Operators push pallets in beside a robot, along a 100 mm square aluminium rail, and rarely straight. We need a guide on the rail that brings the pallet's end to its line.

Measure from the rail's pallet-side face. The pallet's end must finish 274.5 mm away from it. The guide starts at the rail's inner end, next to the robot's base, and may run up to 1,100 mm outward. It meets the edge of the pallet's deck 128 mm above the floor; the deck lies between 115 and 150 mm, and below it there are gaps between the runners.

An empty pallet weighs 24 kg, and a clumsy push reaches 500 N. Each cell has a left and a right one: 400 a year.

The push comes level, at one height, so a flat plate on edge to the load is enough. It takes 500 N in its own plane, where even 5 mm of aluminium is very stiff, and it fits well within the 35 mm deck edge. 6061 can be welded straight to the rail.

The plate is 735 mm long. From the outer tip it widens by 271.5 mm over 690 mm, a slope of about 21°, so the pallet slides rather than jams. Near the inner end, 27 mm run parallel to the rail and hold the pallet on its line. A 40 mm radius joins slope and flat, so the deck edge doesn't catch there.

The tip ends 3 mm wide instead of in a feather edge. The shape is laser cut, and the router breaks its edges from both faces.

The part in CadQuery (millimetres):

```python
"""Pallet ramp. A pallet that is pushed in along the rail runs up it to its line, 274.5 from the rail.
X = 0 is the rail's pallet-side face, with the pallet toward -X; Y runs outward from the rail's inner end; Z = 0 is the middle of the plate, 128 above the floor."""

import cadquery as cq

CROSS_FRONT = 945
RAIL = 100
PALLET, PALLET_X, PALLET_GAP = (1200, 1400, 150), -30, 0.5
RAMP_T = 5
RAMP_L = 735
RAMP_FLAT = 45

LOCATE_X = PALLET_X + PALLET[0] / 2 + PALLET_GAP

depth = CROSS_FRONT - RAIL - LOCATE_X
result = (
    cq.Workplane("XY", origin=(0, 0, -RAMP_T / 2))
    .polyline([(0, 0), (0, RAMP_L), (-3, RAMP_L), (-depth, RAMP_FLAT), (-depth, 0)])
    .close()
    .extrude(RAMP_T)
    .edges(cq.selectors.NearestToPointSelector((-depth, RAMP_FLAT, 0)))
    .fillet(40)
    .edges(cq.selectors.NearestToPointSelector((-depth, 0, 0)))
    .fillet(10)
)
```
